A steel boom, box tube 60 x 40 x 3 mm with 5 mm corners, ends in the open. A camera head has to be bolted to that end. All positions are from the middle of the tube, x along its 60 mm side and y up.

- The head's back wall is 4 mm aluminium with four 5.5 mm holes at (±21.5, ±11). M5 screws come through it from the head's side; no hand or key reaches into the tube.
- Two leads leave the tube at (±10, 11.5). Their plugs are 7 mm across and have to pass.
- A plastic hood with an opening of 64 x 44 mm is slipped over the boom's end before the head is fitted.
- Worst load: 150 N at the head's end, 283 mm to the side, which makes 42 N m.
- 120 a year.

Nobody can hold a nut inside the tube, so the threads must be in this part, and it must be thick enough for them. An 8 mm plate of S235 gives M5 a thread of 1.6 diameters. It is laser-cut, tapped and tumbled, then welded to the boom and coated with it.

The outline is the tube's own, 60 x 40 mm with 5 mm corners. Anything larger would use up the 2 mm that the hood has to spare on each side.

The window in the middle is 28 x 32 mm. A plug at x = 10 reaches out to 13.5 mm, so 14 mm is the least half width, and it leaves 5 mm of steel beside each thread.

Twisted by 42 N m, the four screws at 24 mm radius see about 0.44 kN each.

The part in build123d (millimetres):

```python
"""Boom flange. The tube's middle lies at x = 0, y = 20; z = 0 is the face toward the head, and the tube is welded on at z = 8."""

from build123d import *

DOWN = (Align.CENTER, Align.CENTER, Align.MAX)
PX = (1, 0, 0)
PZ = (0, 0, 1)


def grid(dx, dy, x=0, y=0):
    """Four points at the corners of dx by dy, about (x, y)."""
    return [(x + i * dx / 2, y + j * dy / 2) for i in (-1, 1) for j in (-1, 1)]


def facing(point, way, x=None):
    """A place at point whose z points along way."""
    return Location(Plane(origin=point, x_dir=x, z_dir=way))


def on(points, z, way=PZ):
    """Places on the level z."""
    return [facing((x, y, z), way, PX) for x, y in points]


PIVOT_Z = 2000
BOOM_W = 60
BOOM_D = 40
BOOM_CORNER = 5
BOOM_RISE = 25
BOOM_R = 120
HEAD_Z = 2125
BOOM_AXIS = PIVOT_Z + BOOM_RISE + BOOM_R - HEAD_Z  # the tube's middle, so far above the origin
FLANGE_T, FLANGE_WAY, FLANGE_BOLTS = 8, (28, 32), grid(43, 22, 0, BOOM_AXIS)


def holes(places, d, depth):
    with Locations(*places):
        Cylinder(d / 2, depth, align=DOWN, mode=Mode.SUBTRACT)


def plate(size, corner=2, at=(0, 0, 0), mode=Mode.ADD):
    with BuildSketch(Plane(origin=at), mode=Mode.PRIVATE) as outline:
        RectangleRounded(size[0], size[1], corner)
    extrude(outline.sketch, size[2], mode=mode)


with BuildPart() as flange:
    plate((BOOM_W, BOOM_D, FLANGE_T), BOOM_CORNER, (0, BOOM_AXIS, 0))
    plate((*FLANGE_WAY, FLANGE_T), 4, (0, BOOM_AXIS, 0), Mode.SUBTRACT)
    holes(on(FLANGE_BOLTS, FLANGE_T), 5, FLANGE_T)

result = flange.part
```
